A farm drone carries its battery on the hopper's roof. The pack slides in from the front, by hand, and must lie level.

Datum: the roof above the drone's centre; x aft, measured along the slope for the roof's opening and threads, and level for the pack.
- The roof rises 7° toward the tail. It has an opening from x −92 to 67 mm, ±79.5 mm wide, and granules lie below it.
- A foam seal, 1 mm thick when fitted, goes round the opening.
- Threads in the roof: M4 at x −88 and 55, y ±92; M3 for the separate latch at x −127, y ±12.
- Pack: 195 × 151 × 68 mm, 4 kg. Its underside lies 8 mm below the datum, its rear face at x 62.
- Grooves along the pack's sides, open at the rear, are 5.8 mm high and 3.5 mm deep, centred 26 mm above its underside.
- Landings at 3 g; the pack must not lift out.
- Dust, rain; 3,000 a year.

A level pack on a sloping roof sits 15.6 mm below the roof at its rear and about 8 mm above it at its front. The tray is therefore a wedge-shaped well that hangs through the opening, with a sloping flange that lies on the seal and keeps granules and weather apart.

Glass-filled nylon stands the 118 N of a 3 g landing on 2.5 mm walls, and one injection moulding joins well, flange and side walls. The flange's edges have 9° of draft, because the mould opens upright and not square to the roof.

The walls rise 34 mm above the pack's underside and leave it 0.5 mm a side. At the mouth they flare by 4 mm a side at 30°, to centre a pack pushed in by hand. Two holes in each side wall take M3 screws whose heads run in the pack's grooves and hold it down. A tongue in front carries the latch.

The part in CadQuery (millimetres):

```python
"""Battery tray. Heights count from the ground, 358 mm below the brief's datum."""

import math
import cadquery as cq

M3_FREE = 3.4
M4_FREE = 4.5
HOPPER_TOP = 358
HOPPER_SLOPE = 7
FOAM_GAP = 1
BATTERY_SIZE = (195, 151, 68)
BATTERY_REAR = 62
BATTERY_Z = 350
TRAY_WALL, TRAY_PLAY, TRAY_FRONT, TRAY_REAR, TRAY_Y, TRAY_RIM, TRAY_FLARE = 2.5, 0.5, -104, 75, 87.5, 384, 4
TRAY_SCREWS = [(x, y) for x in (-88, 55) for y in (-92, 92)]
STUD_X, STUD_Z = (-70, 20), 376  # guide studs in the battery's grooves
LATCH_ROOT = -134
LATCH_SCREWS = [(-127, -12), (-127, 12)]


def tan(degrees):
    return math.tan(math.radians(degrees))


ROOF = cq.Location((0, 0, HOPPER_TOP), (0, 1, 0), -HOPPER_SLOPE)
TRAY = ROOF * cq.Location((0, 0, FOAM_GAP))
BAY_Y = BATTERY_SIZE[1] / 2 + TRAY_PLAY
WELL_FRONT = -92  # the hopper's opening under the tray


def block(x0, x1, y0, y1, z0, z1, radius, draft, on="XY"):
    """A block with rounded upright edges; draft narrows it toward z1."""
    width, depth, height = x1 - x0, y1 - y0, z1 - z0
    d = height * tan(draft)
    near = cq.Sketch().rect(width, depth).vertices().fillet(radius)
    far = cq.Sketch().rect(width - 2 * d, depth - 2 * d).vertices().fillet(radius - d)
    return (
        cq.Workplane(on)
        .workplane(offset=z0)
        .center((x0 + x1) / 2, (y0 + y1) / 2)
        .placeSketch(near, far.moved(cq.Location((0, 0, height))))
        .loft(ruled=True)
    )


roof, y, mouth = cq.Plane(TRAY), BAY_Y + TRAY_WALL, TRAY_FRONT + 4
throat = mouth + TRAY_FLARE / tan(30)
above = cq.Workplane(roof).workplane(offset=1).rect(600, 600).extrude(200)

well = block(WELL_FRONT + 3, BATTERY_REAR + TRAY_WALL, -y, y, BATTERY_Z - TRAY_WALL, TRAY_RIM, 3, -0.6).cut(above)

flare = (
    cq.Workplane("XY", origin=(0, 0, BATTERY_Z - 10))
    .polyline([
        (mouth, -y - TRAY_FLARE - 1),
        (throat + 1, -y - 0.4),
        (throat + 1, y + 0.4),
        (mouth, y + TRAY_FLARE + 1),
    ])
    .close()
    .extrude(TRAY_RIM - BATTERY_Z + 10, taper=0.6)
)
fence = (
    block(throat - 3, BATTERY_REAR + TRAY_WALL + 0.8, -y - 0.8, y + 0.8, BATTERY_Z - 10, TRAY_RIM, 3, 0.6)
    .union(flare)
    .intersect(above)
)

bay = block(TRAY_FRONT - 20, BATTERY_REAR, -BAY_Y, BAY_Y, BATTERY_Z, TRAY_RIM + 1, 0.4, -0.6)
# the mouth centres the pack
funnel = (
    cq.Workplane("XY", origin=(0, 0, BATTERY_Z))
    .polyline([
        (2 * mouth - throat, -BAY_Y - 2 * TRAY_FLARE),
        (throat + 1, 0.6 - BAY_Y),
        (throat + 1, BAY_Y - 0.6),
        (2 * mouth - throat, BAY_Y + 2 * TRAY_FLARE),
    ])
    .close()
    .extrude(TRAY_RIM + 1 - BATTERY_Z, taper=-0.6)
)

screw_holes = cq.Workplane(roof).workplane(offset=-1).pushPoints(TRAY_SCREWS).circle(M4_FREE / 2).extrude(5)
latch_holes = cq.Workplane(roof).workplane(offset=-1).pushPoints(LATCH_SCREWS).circle(M3_FREE / 2).extrude(5)
stud_holes = (
    cq.Workplane("ZX")
    .pushPoints([(STUD_Z, x) for x in STUD_X])
    .circle(M3_FREE / 2)
    .extrude(TRAY_Y, both=True)
)

tray = (
    block(TRAY_FRONT, TRAY_REAR, -TRAY_Y, TRAY_Y, 0, TRAY_WALL, 8, 9, roof)
    .union(block(LATCH_ROOT + 1, TRAY_FRONT + 5, -27, 27, 0, TRAY_WALL, 3, 9, roof))
    .union(cq.Workplane(roof).pushPoints(TRAY_SCREWS).circle(7).extrude(TRAY_WALL, taper=9))
    .union(well)
    .union(fence)
    .cut(bay)
    .cut(funnel)
    .cut(screw_holes)
    .cut(latch_holes)
    .cut(stud_holes)
)

result = tray
```
